- Job: holds the standing carriage of a linear guide beside a robot's sliding joint, and carries one wheel bracket.
- Datum: x along the slide; y = 0 on the guide's centre line; z outward. The supporting gear case has its front face at x = −2 and its side face at z = −6.5.
- Gear case: M3 threads at x = −9.5, y = ±17.75; 2 mm dowels at x = −4.5, y = ±17.75, standing 2.5 mm proud.
- Carriage: 20 mm wide, mounting face at z = 2.25, centred on x = 38.5, M3 threads at ±8 × ±7.5.
- A 25 mm wide plate slides past below z = −6.5, with a 9 mm wide rail on it.
- Sheet cover: 44.4 mm wide inside, inner top at z = 12.2; M2.5 side screws at x = 4.5, 13 and 54.5, z = 3.
- Strap and cradle: 1.5 mm sheet, outside the cover under its side screws at x = 4.5 and 13; they tie this housing to the one on the gear case's other side.
- Wheel bracket: M2.5 screws from outside at x = −0.5 and 11, y = ±8.
- Load: 14.5 N m about y at the carriage.
- Indoors, dusty. Eight a year.

The carriage's moment has to reach the gear case without tilting the guide, so groove and feet are milled in one piece of 6061-T6.

The carriage sits in a groove 20.1 mm wide and 0.5 mm deep, which sets it parallel to the slide. Its seat is 3.5 mm thick and 23 mm wide, with a rib 8.5 mm wide on its back. This tee stays clear of the four screw heads. At the first row of screw holes its second moment is about 940 mm⁴, so 14,500 × 5.75 / 940 = 89 MPa, against a yield of about 275. A cross wall 3.5 mm thick joins the tee to the deck.

The deck is 4 mm thick, which gives the wheel bracket's M2.5 screws 4 mm of thread. Beside the seat the side walls are cut away, because nothing is fixed there. The feet are 5.5 mm thick under the M3 heads, which sit in 6 mm counterbores reached from outside.

The model, in build123d:

```python
"""Rail housing. The sizes of bearings, retainer and pinion belong to its sister housings, which hold a feed screw and its nut; here bearings = False leaves their cuts out."""

from collections import namedtuple
from build123d import *

STROKE = 45
OVERTRAVEL = 0.5  # from each working limit to its rubber buffer
PITCH_OF = {2: 0.4, 2.5: 0.45, 3: 0.5, 4: 0.7, 8: 2}
CLEAR = {2: 2.2, 2.5: 2.7, 3: 3.4}
CUTTER_R = 3.2  # inside corners of milled pockets
Area = namedtuple("Area", "x0 x1 y0 y1 r", defaults=[CUTTER_R])
Holes = namedtuple("Holes", "spots along d depth kind head", defaults=["clear", None])  # kind: clear, reamed, seat (reamed, blind), tapped or blind (tapped); head: (diameter, depth), depth 0 for a countersink
UP = (0, 0, 1)
DOWN = (0, 0, -1)
AHEAD = (1, 0, 0)
BACK = (-1, 0, 0)
BOTH = (-1, 1)


def from_both_sides(spots, half, d, depth, kind):
    """The same holes, at (x, z), into the faces at y = -half and y = half."""
    return [Holes([(x, s * half, z) for x, z in spots], (0, -s, 0), d, depth, kind) for s in BOTH]


def drilled_depth(holes):
    return holes.depth + 4 * PITCH_OF[holes.d] if holes.kind == "blind" else holes.depth


Servo = namedtuple("Servo", "width length depth nose horn_d horn_out horn_t")
JOINT = Servo(33.5, 58.5, 44, 13.75, 26, 2.6, 4.6)  # Dynamixel X540 envelope
SERVO_FACE = -2
EDGE = 0.3  # lead-in chamfers
THRUST_D = 14
THRUST_W = 7
THRUST_AT = -6.5
THRUST_END = THRUST_AT + THRUST_W
THRUST_PROUD = 0.1  # of its seat, so that the retainer clamps its outer ring
THRUST_LIP = 11.5  # bore of the shoulder behind the outer ring, and of the retainer
RETAINER_SPAN = 20.4
BEARING_D = 9
BEARING_W = 4
FAR_LOOSE = 0.01
NUT_L = 10
BUFFER_T = 1
NEAR_WALL = THRUST_END + 1.5
NUT_AT = NEAR_WALL + BUFFER_T + OVERTRAVEL + NUT_L / 2
FAR_WALL = 2 * NUT_AT - NEAR_WALL + STROKE
RAIL_AT = 16  # with the slide run in
CARRIAGE_W = 20
CARRIAGE_H = 10
CARRIAGE_AT = RAIL_AT + STROKE / 2
CARRIAGE_SPOTS = [(s * 8, t * 7.5) for s in BOTH for t in BOTH]
GROOVE_H, GROOVE_PLAY = 0.5, 0.05  # grooves set rail and carriage parallel to the screw, well within the float of the nut
CARRIAGE_GROOVE_HALF = CARRIAGE_W / 2 + GROOVE_PLAY
SEAT_T, SEAT_HALF = 3.5, 11.5  # the carriage is screwed on through its seat
GUIDE_T = 4
COVER_T = 0.8
BOX_HALF = 23
BOX_START = -16
BOX_END = FAR_WALL + BEARING_W
BOX_WALL = 3.5
FRONT_SCREW = 28  # from the link's centre line
FRONT_INNER = 21.5
FRONT_OUTER = 41
FRONT_SEAT = 19.5  # the step in the gear case that leaves room round the fixed bearing
Housing = namedtuple("Housing", "foot skirt rim top rows")  # foot, skirt: the milled housing's lower faces; rim, top: its folded cover; rows: the screws in its sides
FRONT_BOX = Housing(FRONT_SEAT - FRONT_SCREW, -0.5, FRONT_INNER - FRONT_SCREW, FRONT_OUTER - FRONT_SCREW, (3,))
RAIL_BOX = FRONT_BOX._replace(foot=FRONT_BOX.rim)
TIE_SPOTS = (4.5, 13)  # where strap and cradle are screwed on
CAP_SPOT = 54.5
CARRIER_SPOTS = [(x, s * 8) for x in (-0.5, 11) for s in BOTH]
HOUSING_START, HOUSING_HALF, HOUSING_ROUND = -14, BOX_HALF - COVER_T - 0.1, 1
RAIL_HOUSING_END = CAP_SPOT + BOX_WALL
BEYOND = HOUSING_HALF + 7  # where a pocket that is open to the side ends
ROOM_HALF = HOUSING_HALF - BOX_WALL
WAY_HALF = 13.5
FOOT_T = 5.5
DECK_T, DECK_END = 4, 16.5  # takes the wheel bracket's screws
DECK_FLOOR = FRONT_BOX.top - COVER_T - DECK_T
RIB_END = 51
WALL_BACK = THRUST_AT + THRUST_PROUD
BOLT_SPOTS, DOWEL_SPOTS = ([(x, s * 17.75) for s in BOTH] for x in (-9.5, -4.5))
DOWEL_IN = 3.5
DOWEL_SLIP = 2.05
PINION_HALF = 14.25


def across(x0, x1):
    return Area(x0, x1, -BEYOND, BEYOND, 5.5)


def beside(x0, x1, inner, outer):
    """The same pocket on either side."""
    return [Area(x0, x1, *sorted((s * inner, s * outer))) for s in BOTH]


PINION_POCKET = Area(-PINION_HALF, PINION_HALF, -BEYOND, BEYOND, 5.5)  # in y and z, from the back: the fixed bearing is pushed straight in
SEAT_BED = JOINT.width / 2 + GUIDE_T - GROOVE_H + CARRIAGE_H - FRONT_SCREW
SPINE_HALF = 4.25  # the seat and the rib on its back form a tee, which a cross wall joins to the deck
RAIL_WAY = Area(BOX_START - 5, BOX_END + 5, -WAY_HALF, WAY_HALF)
RAIL_WINDOWS = [(area, floor) for inner, floor in ((SPINE_HALF, SEAT_BED + SEAT_T), (SEAT_HALF, RAIL_BOX.skirt - 0.5)) for area in beside(DECK_END, RIB_END, inner, BEYOND)]
RAIL_POCKETS = [(across(SERVO_FACE, BOX_END + 7), RAIL_BOX.skirt), (RAIL_WAY, SEAT_BED - GROOVE_H), (RAIL_WAY._replace(y0=-CARRIAGE_GROOVE_HALF, y1=CARRIAGE_GROOVE_HALF), SEAT_BED),
                *[(area, DECK_FLOOR) for area in beside(RAIL_WAY.x0, DECK_END - BOX_WALL, SPINE_HALF, WAY_HALF) + beside(SERVO_FACE, RAIL_WAY.x1, SEAT_HALF, ROOM_HALF)]]
THRUST_SEAT = Holes([(WALL_BACK, 0, 0)], AHEAD, THRUST_D, THRUST_END - WALL_BACK, "seat", (THRUST_D + 2 * EDGE, 0))
THRUST_WAY = Holes([(WALL_BACK, 0, 0)], AHEAD, THRUST_LIP, NEAR_WALL - WALL_BACK)
FAR_SEAT = Holes([(BOX_END, 0, 0)], BACK, BEARING_D + FAR_LOOSE, BEARING_W, "reamed", (BEARING_D + 2 * EDGE, 0))
RETAINER_TAPS = Holes([(WALL_BACK, s * RETAINER_SPAN / 2, 0) for s in BOTH], AHEAD, 2.5, 4.7, "blind")
CARRIER_HOLES = Holes([(x, y, FRONT_BOX.top - COVER_T) for x, y in CARRIER_SPOTS], DOWN, 2.5, 5, "blind")
RAIL_BOLT_HOLES = Holes([(x, y, RAIL_BOX.top - COVER_T) for x, y in BOLT_SPOTS], DOWN, CLEAR[3], RAIL_BOX.top - COVER_T - RAIL_BOX.foot, "clear", (6, RAIL_BOX.top - COVER_T - RAIL_BOX.foot - FOOT_T))
SEAT_HOLES = Holes([(CARRIAGE_AT + x, y, SEAT_BED + SEAT_T) for x, y in CARRIAGE_SPOTS], DOWN, CLEAR[3], SEAT_T)


def dowel_holes(box):
    return Holes([(x, y, box.foot) for x, y in DOWEL_SPOTS], UP, DOWEL_SLIP, DOWEL_IN, "seat")


def wall_holes(box, half=HOUSING_HALF, d=2.5, depth=BOX_WALL + 0.5, kind="tapped"):
    return from_both_sides([(x, z) for x in (*TIE_SPOTS, CAP_SPOT) for z in box.rows], half, d, depth, kind)


def areas(*shapes):
    """A sketch of rounded rectangles."""
    with BuildSketch() as sketch:
        for a in shapes:
            with Locations(((a.x0 + a.x1) / 2, (a.y0 + a.y1) / 2)):
                RectangleRounded(a.x1 - a.x0, a.y1 - a.y0, a.r) if a.r else Rectangle(a.x1 - a.x0, a.y1 - a.y0)
    return sketch.sketch


def drill(*patterns):
    """Cuts hole patterns into the part that is being built."""
    cut = dict(align=(Align.CENTER, Align.CENTER, Align.MAX), mode=Mode.SUBTRACT)
    for holes in patterns:
        with Locations(*[Plane(spot, z_dir=-Vector(holes.along)) for spot in holes.spots]):
            Cylinder(holes.d / 2, holes.depth, **cut)
            if holes.kind == "blind":
                Cylinder((holes.d - PITCH_OF[holes.d]) / 2, drilled_depth(holes), **cut)
            if holes.head and holes.head[1]:
                Cylinder(holes.head[0] / 2, holes.head[1], **cut)
            elif holes.head:
                Cone(holes.d / 2, holes.head[0] / 2, (holes.head[0] - holes.d) / 2, **cut)


box = RAIL_BOX
end = RAIL_HOUSING_END
windows = RAIL_WINDOWS
pockets = RAIL_POCKETS
holes = [SEAT_HOLES, RAIL_BOLT_HOLES, CARRIER_HOLES]
bearings = False

deck = box.top - COVER_T
with BuildPart() as part:
    extrude(Plane.XY.offset(box.foot) * areas(Area(HOUSING_START, end, -HOUSING_HALF, HOUSING_HALF, 0)), deck - box.foot)
    fillet(part.edges().filter_by(Axis.X).group_by(Axis.Z)[-1], HOUSING_ROUND)
    for area, floor in windows:
        extrude(Plane.XY.offset(floor) * areas(area), deck - floor, mode=Mode.SUBTRACT)
    for area, floor in pockets:
        extrude(Plane.XY.offset(box.foot) * areas(area), floor - box.foot, mode=Mode.SUBTRACT)
    if bearings:
        extrude(Plane.YZ.offset(HOUSING_START) * areas(PINION_POCKET), WALL_BACK - HOUSING_START, mode=Mode.SUBTRACT)
        drill(THRUST_WAY, THRUST_SEAT, FAR_SEAT, RETAINER_TAPS)
    drill(*holes, dowel_holes(box), *wall_holes(box))

result = part.part
```
